Between the chamber's spool and the gate valve below it we need a reducing piece that also forms the spool's floor. Quantity: 40 a year.

Use the common vertical axis, and measure down from the lower edge of the spool's tube. That tube is 304, 110 mm outside and 104 mm inside, and will be welded to your part.

The gate valve has an ISO-F 63 face: Ø130, bore 63 mm, four M8 threads on a 110 mm circle. A centring ring with a lip of Ø69.7 lies in the joint, enters your part by 2 mm and has a bore of 66 mm. The bolts are M8 × 25 with heads 5.3 mm high. They go in from above, with the spool already in place.

Your part may be at most 55 mm high, or the stack below will meet the cabinet's floor.

Inside is high vacuum, outside 1 bar. Gate valve, trap and turbo pump hang from it; allow 200 N when vented. It is tested with helium.

A floor, a short tube and a bolted flange could be welded from three pieces. I turn them as one from hollow bar of 304: that saves two vacuum welds, and no welding between them can warp the sealing face, which is cut last. Only the joint to the spool's tube is welded.

The flange is Ø130 × 12 mm, with a 70 × 4.5 mm recess for the centring ring and four 9 mm holes. The bore is 66 mm, like the ring's, so the valve's 63 mm remains the narrowest point.

The bolts set the height of 50 mm. Between flange and floor it leaves 50 − 12 − 5 = 33 mm, and a bolt with its head is 30.3 mm long. At 45 mm in height this gap would be 28 mm, shorter than the bolt.

The floor is 5 mm thick. The atmosphere pushes up with π/4 · 104² · 0.101 = 860 N. Carried from the Ø76 neck across 14 mm to the spool's wall, this gives 860/(π · 76) · 14/(5²/6) = 12 MPa.

The part in OpenSCAD (millimetres):

```openscad
// Spool neck. The spool's floor, ending in an ISO-F 63 flange.
// z = 0 is the flange's sealing face and z points up; the lower edge of the spool's tube stands at z = 50.

$fn = 192;

ISO_63 = [95, 70, 110];  // ISO 1609: outside of the K flange, recess, bolt circle
FLANGE_T = 12;
ISO_RECESS = 4.5;
SPOOL_D = 110;
SPOOL_FLOOR = 5;
SPOOL_NECK_L = 50;
SPOOL_NECK_DS = [66, 76, 130];  // bore, tube, rim
CLEARANCE_M8 = 9;
eps = 0.01;

module circle_of(r, count, first = 0) {
    for (k = [0 : count - 1])
        rotate([0, 0, first + 360 * k / count])
            translate([r, 0, 0])
                children();
}

module hole(d, z0, z1) {
    translate([0, 0, z0 - eps])
        cylinder(d = d, h = z1 - z0 + 2 * eps);
}

recess = ISO_63[1] / 2;
r = SPOOL_D / 2;
bore = SPOOL_NECK_DS[0] / 2;
tube = SPOOL_NECK_DS[1] / 2;
rim = SPOOL_NECK_DS[2] / 2;
floor_z = SPOOL_NECK_L - SPOOL_FLOOR;

difference() {
    rotate_extrude()
        polygon([
            [recess, 0], [rim, 0], [rim, FLANGE_T], [tube, FLANGE_T],
            [tube, floor_z], [r, floor_z], [r, SPOOL_NECK_L], [bore, SPOOL_NECK_L],
            [bore, ISO_RECESS], [recess, ISO_RECESS]
        ]);
    circle_of(ISO_63[2] / 2, 4, 45)
        hole(CLEARANCE_M8, 0, FLANGE_T);
}
```
